A force sensor on a soft fingertip needs a skin that passes touch on to it. Distances run along the tip's pad from its rim; heights are from the pad.

- Sensor: one 0.5 mm tube, doubled and twisted on itself. Its two strands cross every 3.5 mm from 3.3 to 20.8 mm and are drawn 0.04 mm apart, from 0.37 below to 0.67 above the pad. They must stay free to pinch each other.
- Their loop, 1.35 mm radius at 23.2 mm, surrounds a 1.9 mm post that ends 0.3 mm high.
- Seat in the pad: 4.6 mm wide, 0.4 mm deep.
- Two temperature beads, 0.5 × 2 mm, at 7 and 18 mm, 1.45 mm off the middle on opposite sides.
- Behind the rim, which stands 1.1 mm proud of the finger's underside, splices lie up to 3 mm back, 3.4 mm wide overall with their wires, and reach 1.35 mm out from that underside. They get potted. A notch 3.8 mm wide reaches 6 mm back and must be sealed. The finger bends; it is drawn with its underside hollowed to 105 mm radius from 4.3 mm behind the rim.
- Press 0.25 N on human skin; 20 a year.

The cover must give way before the sensor's tube does, so it is moulded in very soft clear silicone, Shore 00-30.

A half-round bead of 1.1 mm radius runs over the twist and stands 1.25 mm above the pad, while the skirt beside it stands only 0.8 mm. Skin therefore meets the bead first. Its bore has 0.5 mm radius and a roof at 0.65 mm, under 0.6 mm of rubber. That leaves 1.05 mm above the seat's floor for two strands of 0.5 mm, so a touch must first press the roof down 0.05 mm before it pinches a crossing. No glue goes in there, so the strands can move.

The skirt is 4.6 mm wide and sits in the seat, glued by its feet. Inside are a pocket of 1.65 mm radius for the loop, whose roof rests on the post, and a narrow room for each temperature bead.

Behind the rim the cover continues as a 10 mm tail that thins to 0.3 mm and fairs the step into the finger. It overlaps the notch by 0.4 mm on each side. A well in it, 3.6 mm wide and 1.4 mm deep, holds the splices and their potting.

The model, in CadQuery:

```python
"""Fibre cover. Clear silicone of Shore 00-30, glued on by its feet and tail and on the post. Its bore stays dry, so that the twist takes the touch.
The origin lies on the finger's underside at the tip's rim, 1.1 mm from the pad; x points back along the finger, and the touched side faces -Z."""

import math
import cadquery as cq

ARCS = ((62, 20), (105, 13))  # radius and angle of the finger's underside, drawn bent; straight at its root and in the tip
FINGER_H = 13
CHAMBERS, PITCH, FIRST_RIB = 7, 7.5, 7.3  # the finger's ribs, evenly spaced along the web that joins them; the tip's rim lies at the last
BODY_Z = 3.2
SLOT_Z = 5.7
WEB_Z = (BODY_Z + SLOT_Z) / 2
CUP_BACK = 3
WELL_W, WELL_DEPTH, WELL_BACK, WELL_RUN = 3.6, 1.4, 5.4, 2.5  # in the cover, potted
TWIST_D = 0.5
TWIST_PITCH = 7
TWIST_FROM, CROSSINGS = 3.3, 6  # from behind the knee, over the belly, to the point
TWIST_TO = TWIST_FROM + (CROSSINGS - 1) * TWIST_PITCH / 2
TWIST_R = TWIST_D / 2 + 0.02  # the strands press on each other; they are drawn a hair apart
LOOP_AT, LOOP_R, LOOP_PLAY, POST_D = 23.2, 1.35, 0.05, 1.9  # it turns round a post on the point; the tube would fold shut under a radius of 0.75
BEAD_R, BEAD_BORE_R, BEAD_SINK = 1.1, TWIST_D, 0.4  # under a touch the cover bears on the twist
TWIST_Z = TWIST_D + 0.05 - BEAD_SINK
SKIN_W, SKIN_T, SKIN_R, ROOF_Z = 4.6, 0.8, 0.5, 0.3  # the cover's skirt, and the roof of its rooms for loop and thermistors
TAIL_ROWS = [(3.5, 4.6, 1.9), (6.5, 4.6, 0.9), (10, 3, 0.3)]  # the cover runs out on the finger's underside: distance behind the rim, width, depth
NTC_D = 0.5
NTC_L = 2
NTC_Y = 1.45
NTC_ROOM = 0.6
NTC_PLACES = ((7, 1), (18, -1))  # run, side
TIP_ROWS = [(4.5, -1.1, 14.4, 7.7, 1.8), (6.5, -0.4, 14.4, 7.6, 2.3), (8.5, 1, 14.4, 7.3, 2.9), (11, 3, 14.4, 6.6, 3.2),
            (13.5, 5.4, 14.4, 5.4, 2.9), (15.3, 7.4, 14.4, 4.2, 2.2), (16.7, 9.1, 14, 2.8, 1.5), (17.5, 10.5, 13.1, 1.5, 0.8)]


def under_web(run):
    """The place on the underside that lies so far along the middle of the web."""
    s = 0
    for radius, angle in ARCS:
        turn = min(math.radians(angle), run / (radius + WEB_Z))
        s, run = s + radius * turn, run - (radius + WEB_Z) * turn
    return s + run


RIB_RUNS = [FIRST_RIB + k * PITCH for k in range(CHAMBERS)]
RIBS = [under_web(run) for run in RIB_RUNS]


def station(s):
    """The finger's underside at s: x points back to the root, z to the ribbed side."""
    x, z, slope, rest = -min(s, 0), 0, 0, max(s, 0)
    for radius, angle in ARCS:
        turn = min(math.radians(angle), rest / radius)
        x -= radius * (math.sin(slope + turn) - math.sin(slope))
        z += radius * (math.cos(slope + turn) - math.cos(slope))
        slope, rest = slope + turn, rest - radius * turn
    return cq.Location((x - rest * math.cos(slope), 0, z - rest * math.sin(slope)), (0, 1, 0), -math.degrees(slope))


def arch(width, low, top):
    """Upright flanks under a half-round back."""
    r = width / 2
    outline = (
        cq.Workplane("XY")
        .moveTo(-r, top - r)
        .lineTo(-r, low)
        .lineTo(r, low)
        .lineTo(r, top - r)
        .threePointArc((0, top), (-r, top - r))
        .close()
    )
    return cq.Face.makeFromWires(outline.val())


def bar(width, low, top, y=0, corner=0):
    sketch = cq.Sketch().push([(y, (low + top) / 2)]).rect(width, top - low).reset()
    if corner:
        sketch = sketch.vertices(">Y").fillet(corner).reset()
    return sketch.faces().val()


def pad_line():
    """The middle of the pad, from the tip's rim to over its point."""
    knee, low = TIP_ROWS[0][:2]
    nose, point = TIP_ROWS[-2:]
    rows = [(0, low), (knee - 1.5, low), *(r[:2] for r in TIP_ROWS[1:-1]), (point[0], (point[1] + point[2]) / 2), (nose[0], nose[2] - 0.2)]
    return cq.Edge.makeSpline([cq.Vector(-u, 0, z) for u, z in rows], tangents=[cq.Vector(-1, 0, 0), cq.Vector(1, 0, 1)])


def on_pad(run):
    """The plane across the pad line, so far from the rim; its y points out of the tip."""
    line = pad_line()
    t = run / line.Length()
    return cq.Plane(line.positionAt(t), xDir=(0, 1, 0), normal=line.tangentAt(t))


def over_pad(section, start=0, end=None):
    """A section swept along the pad line."""
    line = pad_line()
    length = line.Length()
    path = line.trim(line.paramAt(start / length), line.paramAt((end or length) / length))
    profile = section.moved(cq.Location(on_pad(start))).outerWire()
    return cq.Workplane(obj=cq.Solid.sweep(profile, [], path))


def over_point(outline, low):
    """What lies inside an outline round the post, from that height up to the roof."""
    centre = on_pad(LOOP_AT)
    return (
        cq.Workplane(cq.Plane(centre.origin, xDir=centre.zDir, normal=centre.yDir))
        .placeSketch(outline)
        .extrude(LOOP_R + TWIST_D + BEAD_SINK, both=True)
        .intersect(over_pad(bar(SKIN_W, low, ROOF_Z), TWIST_TO - TWIST_D))
    )


def behind(distance):
    """The place across the underside, so far behind the rim; its y points out of the finger."""
    return (station(RIBS[-1]).inverse * station(RIBS[-1] - distance)
            * cq.Location(on_pad(0)) * cq.Location((0, TIP_ROWS[0][1], 0)))


def loft_behind(sections, ruled=False):
    """A loft through sections, each given with its distance behind the rim."""
    return cq.Solid.makeLoft([section.moved(behind(u)).outerWire() for u, section in sections], ruled)


def cover_blank():
    """The cover without its rooms: a bead on a skirt along the pad, rounded at the point, and a tail that fairs the tip's rim into the finger's underside."""
    low, high = TIP_ROWS[0][1], TWIST_Z + BEAD_R
    rows = [(0, SKIN_W, SKIN_T - low), *TAIL_ROWS]
    section = bar(SKIN_W, -BEAD_SINK, SKIN_T, corner=SKIN_R).fuse(arch(2 * BEAD_R, 0, high)).clean().Faces()[0]
    around_point = (
        cq.Sketch()
        .push([(0, SKIN_W / 2)])
        .rect(2 * SKIN_W, SKIN_W)
        .reset()
        .circle(SKIN_W / 2 + LOOP_PLAY, mode="s")
    )
    trimming = (
        cq.Workplane("YZ", origin=(0, 0, on_pad(LOOP_AT).origin.z))
        .placeSketch(around_point)
        .extrude(-2 * FINGER_H)
    )
    return (
        over_pad(section)
        .cut(trimming)
        .union(loft_behind([(u, bar(width, 0, depth, corner=min(SKIN_R, depth / 2))) for u, width, depth in rows], ruled=True))
        .union(loft_behind([(0, arch(2 * BEAD_R, SKIN_T, high - low)),
                            (TAIL_ROWS[0][0], arch(2 * BEAD_R, SKIN_T / 2, TAIL_ROWS[0][2] - LOOP_PLAY))]))
    )


def splice_well(past=0):
    """The cover's room for the splices and the thermistors; it reaches so far past the cover's foot."""
    rows = ((0, WELL_DEPTH), (CUP_BACK, WELL_DEPTH), (WELL_BACK, WELL_DEPTH / 4))
    well = cq.Workplane(obj=loft_behind([(u, bar(WELL_W, -past, depth)) for u, depth in rows], ruled=True))
    well = well.union(over_pad(bar(WELL_W, -BEAD_SINK - past, ROOF_Z), 0, WELL_RUN))
    for run, side in NTC_PLACES:
        room = bar(NTC_ROOM, -BEAD_SINK - past, ROOF_Z - LOOP_PLAY, side * NTC_Y)
        well = well.union(over_pad(room, WELL_RUN - NTC_D, run + NTC_L / 2 + NTC_D / 2))
    return well


def cover_rooms():
    """The well, the twist's bore, and the loop's pocket."""
    r = LOOP_R + TWIST_D / 2 + LOOP_PLAY
    drop = (
        cq.Sketch()
        .circle(r)
        .polygon([(0, r), (TWIST_TO - LOOP_AT, BEAD_BORE_R), (TWIST_TO - LOOP_AT, -BEAD_BORE_R), (0, -r), (0, r)])
        .clean()
    )
    return (
        splice_well(BEAD_SINK)
        .union(over_pad(arch(2 * BEAD_BORE_R, -1, TWIST_Z + BEAD_BORE_R), WELL_RUN / 3, TWIST_TO + TWIST_D))
        .union(over_pad(bar(POST_D, -1, TWIST_D, corner=ROOF_Z), TWIST_TO + TWIST_R, LOOP_AT - POST_D / 2))
        .union(over_point(drop, -2 * BEAD_SINK))
    )


result = cover_blank().cut(cover_rooms())
```
